Behind the working space of a C-frame press, the column holds cables and live parts. Your part keeps hands out and ties the column's two side walls together.

x is from the machine's middle, z from the ground, in mm. The side walls' inner faces are 364.6 mm apart and the base's top is at z 643.4. Bed (z 714–750) and head plate (z 1250–1299) butt against your part's front with their full width; two ribs meet its back at z 725 and 1268.

Five cables up to 6.2 mm thick pass forward under the bed, at z 676, between x -15 and 55. Others cross into the head over the top of your part, on a bar whose underside is at z 1417.

At the 20 kN peak force, the side walls' front edges stretch under 14 MPa, and your part stretches with them. We need 150 a year.

A plain plate closes the column and braces it at once. I use 12.7 mm S235, laser-cut to 364.6 x 756.6 mm, so that it fits between the side walls and stands on the base. It is welded to both, and to the rear edges of bed and head plate, which it holds there.

The top is at z 1400. That is 101 mm above the head plate, so the weld there has plate on both sides. It is also 17 mm below the cable bar, so cables cross into the head without rubbing on the edge.

The only opening is a 110 x 28 mm slot with 10 mm corner radii, centred at x 20, z 676. It leaves 20 mm beyond the outermost cables' axes. It lies wholly below the bed, so the plate behind the working space stays closed.

Stretching with the side walls, the plate sees about their 14 MPa, far below S235's yield.

The model, in build123d:

```python
"""Throat plate."""

from build123d import *

UP = Rot(0, 0, 0)
stand_top = 618
frame_w = 390
side_t = 12.7
inner_w = frame_w - 2 * side_t
base_t = 25.4
base_top = stand_top + base_t
throat_top = 1400
console_way, console_way_size = (20, 676), (110, 28)  # cable slot under the bed


def slab(w, h, z0, z1, r=0, places=(UP,), mode=Mode.ADD):
    with BuildSketch(*[Plane(p).offset(z0) for p in places]) as shape:
        RectangleRounded(w, h, r) if r else Rectangle(w, h)
    extrude(shape.sketch, z1 - z0, mode=mode)


def pocket(places, w, h, depth, r=0):
    slab(w, h, -depth, 0, r, places, Mode.SUBTRACT)


def cross_plate(top, t):
    """Adds an upright plate between the side plates, from the base up; it is drawn flat, with y for the height."""
    slab(inner_w, top - base_top, -t, 0, places=[Pos(0, (top + base_top) / 2)])


with BuildPart() as part:
    cross_plate(throat_top, side_t)
    pocket([Pos(*console_way)], *console_way_size, side_t, 10)

result = part.part
```
